A soft robotic training glove needs a piece that covers the back of the left hand and anchors four finger actuators, each pulling toward the fingertips with up to 14 N through two tapes that are sewn on over 12 mm. The actuators' root ends push toward the wrist with the same force, on a suede yoke that is sewn over the piece. With the datum in the middle of the wrist, z toward the fingers and -y toward the back, it meets a cuff at z = 10 mm (wrist radius 27.6), a thumb panel at x = 34 and a palm strap at y = 1 from z = 44 to 64, and follows a hand whose skin passes (x, y) = (-36, -3.5), (-20, -19.5), (-1.5, -25.5), (16, -22.5), (32, -15) at z = 46 and (-33, 1.5), (-27.5, -15.5), (-1, -21.5), (23.5, -19), (42, -8) at z = 82, where the given hand form ends. It is worn daily against the skin, must leave the palm open for dressing, and is needed 20,000 times a year.

The panel must lie close to a doubly curved hand and still hold thread. Laminated cloth, 1.5 mm thick, does both: it is pressed hot between a last of the hand and a matching hollow mould and then trimmed, so it needs no darts under the actuators. Stretched over the last alone, it would span the hollow beside the little finger's bone: at z = 70 the skin at (-31.5, -0.5) lies 7.7 mm inside the line from (-44, 2.5) to (-27, -18).

Its inner face lies 0.1 mm inside the skin, so that it stretches on without slack. Each tape carries half of 14 N over 12 mm of seam, or 7 / 12 = 0.6 N per millimetre, which is light for sewn cloth. The yoke pushes back with as much, so the cloth between yoke and tapes carries 14 N for each finger, and the cuff next to nothing.

The edges follow the neighbours. The panel starts at the cuff, z = 10, and ends at z = 78. It stops at x = 34 for the thumb seam; below about z = 25, where the hand is narrower than that, its thumb side ends at y = 1. On the little finger's side it ends at y = 1, where the palm strap is sewn on, so nothing closes the palm until the strap does.

CAD program (CadQuery, mm):

```python
"""Back panel."""

import math
import cadquery as cq

CLOTH = 1.5
SNUG = 0.1  # the panels stretch onto the hand
PANEL_FROM, PANEL_TO, PANEL_BACK, SEAM_X = 10, 78, 1, 34
WRIST_R = 27.6
WRIST_RINGS = (-14, -2, 10)
HAND_ROWS = [
    (22, [(-27.5, 10.5), (-28.5, -0.5), (-23, -11), (-18, -19.5), (-9.5, -23), (0, -25.5), (8.5, -24), (19, -21), (26.5, -13), (31.5, -2), (28.5, 10), (20.5, 19), (11, 23.5), (0, 24.5), (-11, 23.5), (-20.5, 18)]),
    (34, [(-33.5, 7.5), (-32.5, -3), (-25.5, -11.5), (-18.5, -19.5), (-9.5, -22.5), (-0.5, -24.5), (8, -23), (17, -22), (28.5, -15), (37.5, -5), (34.5, 9.5), (25, 19.5), (12.5, 22.5), (0, 21.5), (-13, 22.5), (-26, 18)]),
    (46, [(-41.5, 5.5), (-36, -3.5), (-26.5, -9.5), (-20, -19.5), (-10.5, -23.5), (-1.5, -25.5), (8, -24), (16, -22.5), (32, -15), (45, -7), (44, 8), (31, 20), (15, 20.5), (0, 18), (-16.5, 21), (-33, 19.5)]),
    (58, [(-49, 7), (-42, -2.5), (-29, -5.5), (-24, -19.5), (-12, -23.5), (-2, -26.5), (8.5, -25), (17.5, -24), (36, -12), (54.5, -5), (53, 8), (35, 18), (17, 15), (0, 12), (-20, 18), (-39, 21.5)]),
    (70, [(-54, 8.5), (-44, 2.5), (-31.5, -0.5), (-27, -18), (-13, -20), (-2.5, -25), (10.5, -21.5), (22.5, -21.5), (40.5, -7), (59, -4), (58, 8), (38, 12), (19, 7), (0, 4), (-22, 13), (-43, 21.5)]),
    (82, [(-56, 9.5), (-47, 4), (-33, 1.5), (-27.5, -15.5), (-13, -16.5), (-1, -21.5), (12, -19), (23.5, -19), (42, -8), (61, -4.5), (59, 8), (39, 5), (21, -3), (1, -7), (-24, 2.5), (-44, 19.5)]),
]


def skin(lift=0.0):
    """Wrist and hand as one smooth body, lift above the skin."""
    count = len(HAND_ROWS[0][1])
    turns = [math.radians(157.5 + 360 * k / count) for k in range(count)]
    grid = [[cq.Vector(WRIST_R * math.cos(t), WRIST_R * math.sin(t), z) for t in turns] for z in WRIST_RINGS]
    grid += [[cq.Vector(x, y, z) for x, y in points] for z, points in HAND_ROWS]
    wires = []
    for j, row in enumerate(grid):
        below, above, points = grid[max(j - 1, 0)], grid[min(j + 1, len(grid) - 1)], []
        for k, p in enumerate(row):
            normal = (row[(k + 1) % count] - row[k - 1]).cross(above[k] - below[k]).normalized()
            level = cq.Vector(normal.x, normal.y, 0)
            points.append(p + level * (lift / level.Length**2))
        edge = cq.Edge.makeSpline(points, periodic=True, parameters=list(range(count + 1)))
        wires.append(cq.Wire.assembleEdges([edge]))
    return cq.Workplane(obj=cq.Solid.makeLoft(wires))


FAR = 100

part = (
    cq.Workplane("XY", origin=(-FAR, -FAR, PANEL_FROM))
    .box(SEAM_X + FAR, PANEL_BACK + FAR, PANEL_TO - PANEL_FROM, centered=False)
    .intersect(skin(CLOTH - SNUG))
    .cut(skin(-SNUG))
)

result = cq.Workplane(obj=max(part.solids().vals(), key=lambda s: s.Volume()))
```
